Housing for a robot joint whose output axis z crosses the next limb's axis x at right angles. The crossing is the datum.

- Drive: a stack 110 mm across enters from −z and is clamped against a face at z = −23 by twelve M4 × 40 screws on a 102 mm circle, 29 mm of each lying in the stack. A 3 mm dowel sits on that circle at 180°. Beyond the face the motor is 93.9 mm across.
- A rubber lip runs on the end face at z = −61, out to 114 mm diameter.
- Next limb: a 99.99 mm h6 spigot, 10.5 mm long, shoulder at x = 72, twelve radial M4 screws at 66.5 and a 3 mm dowel at 69.5 toward +y. A silicone band, 11 mm wide, 1.5 mm thick and 118 mm across before it is stretched on, closes the collar over the screws and the dowel, in a seat 1.2 mm deep.
- Cover: its 118 mm rim crosses z at 41.5 and rises 22° toward x, over a 2 mm seal. M3 standoffs stand at radius 51: at ±45° on z = 52.4, at ±135° on z = 23.3.
- Torque: 140 N m, peak 204.
- Coolant splash.
- Yearly need: 2,000.

Two crossing barrels with a wide room inside suit a casting. Behind the 100 mm collar the room is 109 mm wide, so it needs a sand core. I use A356, aged, then bore the seats on the mill.

The skin is 118 mm across, to match the cover, with a 4.5 mm wall. The drive bears on a seat 12 mm thick, which gives the M4 screws 11 mm of thread. At peak torque each screw's share is 204 / (12 × 0.051) = 333 N. Where the branch opens, the barrel wall behind the seat is missing. A shelf as thick as the seat ties it into the branch's side walls, with 3 mm fillets.

The skirt round the drive is bored 111 mm, 0.5 mm clear all round, which leaves 3.5 mm of wall there. Four cast lugs carry the cover's standoffs. The radial screws sit countersunk in a collar 7.8 mm thick.

The model, in CadQuery:

```python
"""Large housing."""

import math
import cadquery as cq

LEAD_IN = 0.5
CLEAR = {4: 4.5}
HEADS = {"ISO10642": {4: (8.96, 2.48, 2.5)}}
SUNK = 0.25  # countersunk heads below the band's seat
DOWEL_SEAT = 2.98
CASE_DOWEL_AT = 180
KEYWAY = (3.1, 4.3)
BAND_T = 1.2
GASKET_GAP = 2
LUG_W, LUG_H, LUG_SEAT_D, LUG_CUTTER, LUG_PLAY = 10, 9, 6.5, 16, 0.2  # cast in the housing, for the cap's standoffs
LUG_CUT = (LUG_SEAT_D - LUG_CUTTER) / 2  # the cutter comes from inside, and stops so far from the thread
PILOT = 2  # depth of the pilots in the stack
SKIRT_PLAY = 0.5  # round the reducer
SHELF_R = 3  # nose and fillets of the shelf that ties the reducer's seat into the walls of the branch
MOTOR_FLANGE = 3
POST_M = 3

# z runs from the output to the cap and is 0 on the axis of the branch, which points along x.
r, end, bend, branch = 59, 61, 61, 72
seam, cap_pcr, cap_screws = (41.5, 22), 51, {45: 10, 135: 25, 225: 25, 315: 10}
wall, collar_r, radial, pilot_r, seat_h, shelf = 4.5, 50, (12, 4, 14), 47, 12, 48  # screws: count, M, length
case_r, case_pcr, case = 55, 51, (12, 4, 40)
spline_w, rollers_w, plate_t = 10, 20, 3

band_w = branch - bend
band_r = r - BAND_T
z_out = -end - PILOT  # circular spline on the output flange
z_rollers = z_out + spline_w
z_case = z_rollers + 1
z_brim = z_case + rollers_w
z_plate = z_brim + plate_t
z_motor = z_plate + plate_t
z_seat = z_motor + MOTOR_FLANGE


def turned(workplane, corners):
    """A round piece, from corners that are (radius, z) in the workplane."""
    return workplane.polyline(corners).close().revolve(360, (0, 0), (0, 1))


def along_branch(x):
    """A workplane for sections that turn about the branch: radius along y, z along x."""
    return cq.Workplane(cq.Plane(origin=(x, 0, 0), xDir=(0, 1, 0), normal=(0, 0, -1)))


def cylinder(radius, height, x=0, y=0, z=0):
    return cq.Workplane("XY", origin=(x, y, z)).circle(radius).extrude(height)


def polar(radius, angle):
    return radius * math.cos(math.radians(angle)), radius * math.sin(math.radians(angle))


def above_seam(offset=0):
    """All that lies over a plane across the joint's axis that rises toward the branch."""
    slant = math.radians(seam[1])
    plane = cq.Plane(
        origin=(0, 0, seam[0]),
        xDir=(math.cos(slant), 0, math.sin(slant)),
        normal=(-math.sin(slant), 0, math.cos(slant)),
    )
    return cq.Workplane(plane).workplane(offset=offset).rect(6 * r, 6 * r).extrude(4 * r)


def lug_seats():
    """Angles and heights of the milled seats of the cap's standoffs, each just under the seam."""
    z, slant = seam[0], math.radians(seam[1])
    return [
        (angle, round(z - GASKET_GAP / math.cos(slant) + (polar(cap_pcr, angle)[0] - LUG_SEAT_D / 2 - 0.5) * math.tan(slant), 1))
        for angle in cap_screws
    ]


def swept_tee(radius, height):
    """A barrel along z whose front half sweeps into a branch of the same diameter, with a flat cheek between the two bends."""
    tee = (
        cq.Workplane("XY", origin=(0, 0, -bend))
        .moveTo(0, radius)
        .threePointArc((-radius, 0), (0, -radius))
        .close()
        .extrude(2 * bend)
    )
    middle = bend * (1 - math.sqrt(0.5))
    cheeks = (
        cq.Workplane("XZ")
        .moveTo(0, bend)
        .threePointArc((middle, middle), (bend, 0))
        .threePointArc((middle, -middle), (0, -bend))
        .close()
        .extrude(radius, both=True)
    )
    tee = tee.union(cheeks)
    for side in (1, -1):
        swept = (
            cq.Workplane("XY", origin=(0, 0, side * bend))
            .moveTo(0, -radius)
            .threePointArc((radius, 0), (0, radius))
            .close()
            .revolve(90, (bend, 0), (bend, -side))
        )
        tee = tee.union(swept)
    return tee.union(cylinder(radius, height - bend, z=bend))


def housing_room():
    """The cored room of a housing, round the reducer's seat with its shelf and the lugs, and behind the collar."""
    top = z_seat + seat_h
    shelf_slab = (
        cq.Workplane("XY")
        .box(3 * r, 2 * r, seat_h, centered=(False, True, False))
        .translate((shelf - 3 * r, 0, z_seat))
        .edges("|Y")
        .fillet(SHELF_R)
    )
    room = (
        swept_tee(r - wall, 2 * bend)
        .cut(shelf_slab)
        .edges("not |Y")
        .edges(cq.selectors.BoxSelector((-r, -r, z_seat - 0.5), (r, r, top + 0.5), boundingbox=True))
        .fillet(SHELF_R)
    )
    lip = [(collar_r, bend + 1), (collar_r, bend - wall / 2), (r, bend - wall), (r, bend + 1)]
    room = room.cut(turned(along_branch(0), lip))

    # the reducer's seat
    room = room.cut(cylinder(case_r + 0.2, seat_h, z=z_seat)).union(cylinder(pilot_r, seat_h, z=z_seat))

    for angle, height in lug_seats():
        lug = (
            cq.Workplane("XY")
            .box(r - cap_pcr + wall + LUG_W, LUG_W, 3 * LUG_H, centered=(False, True, False))
            .translate((cap_pcr - LUG_W, 0, height - LUG_H))
            .rotate((0, 0, 0), (0, 0, 1), angle)
            .cut(cylinder(pilot_r + LUG_PLAY, 4 * r, z=-2 * r))
            .cut(above_seam())
        )
        room = room.cut(lug)
    return room


skirt = case_r + SKIRT_PLAY
housing = swept_tee(r, 1.5 * bend).cut(above_seam(-GASKET_GAP)).cut(housing_room())

# A collar's wall, from the band's shoulder to the end face.
collar_section = [(collar_r - 2, -band_w), (band_r, -band_w), (band_r, 0), (collar_r - 2, 0)]
depth = band_w + wall
collar_bore = [(0, 0), (collar_r + LEAD_IN, 0), (collar_r, -LEAD_IN), (collar_r, -depth), (0, -depth)]
housing = housing.union(turned(along_branch(branch), collar_section)).cut(turned(along_branch(branch), collar_bore))

bores = [
    (0, -end),
    (skirt + LEAD_IN, -end),
    (skirt, LEAD_IN - end),
    (skirt, z_seat),
    (pilot_r + LEAD_IN, z_seat),
    (pilot_r - 1, z_seat + LEAD_IN + 1),
    (0, z_seat + LEAD_IN + 1),
]
housing = housing.cut(turned(cq.Workplane("XZ"), bores))

case_holes = (
    cq.Workplane("XY", origin=(0, 0, z_seat))
    .polarArray(case_pcr, 180 / case[0], 360, case[0])
    .circle(case[1] / 2)
    .extrude(seat_h + SHELF_R / 3)
)
housing = housing.cut(case_holes)
housing = housing.cut(cylinder(DOWEL_SEAT / 2, seat_h + SHELF_R / 3, *polar(case_pcr, CASE_DOWEL_AT), z_seat))

for angle, height in lug_seats():
    housing = housing.cut(cylinder(POST_M / 2, LUG_H, *polar(cap_pcr, angle), height - LUG_H))
    housing = housing.cut(cylinder(LUG_CUTTER / 2, LUG_H, *polar(cap_pcr + LUG_CUT, angle), height))

# The holes of the radial screws, and the keyway for the spigot's dowel.
keyway = (
    cq.Workplane("XY")
    .box(KEYWAY[1], r - collar_r + 1, KEYWAY[0], centered=(False, False, True))
    .translate((branch - KEYWAY[1], collar_r - 1, 0))
)
housing = housing.cut(keyway)

# For an ISO 10642 head that lies SUNK under the face.
head, shank = HEADS["ISO10642"][radial[1]][0] / 2 + SUNK, CLEAR[radial[1]] / 2
hole_depth = band_r - collar_r + 1
countersunk_hole = turned(
    cq.Workplane("XY", origin=(branch - band_w / 2, band_r, 0)),
    [(0, 0.2), (head + 0.2, 0.2), (shank, shank - head), (shank, -hole_depth), (0, -hole_depth)],
)
for k in range(radial[0]):
    housing = housing.cut(countersunk_hole.rotate((0, 0, 0), (1, 0, 0), (k + 0.5) * 360 / radial[0]))

result = housing
```
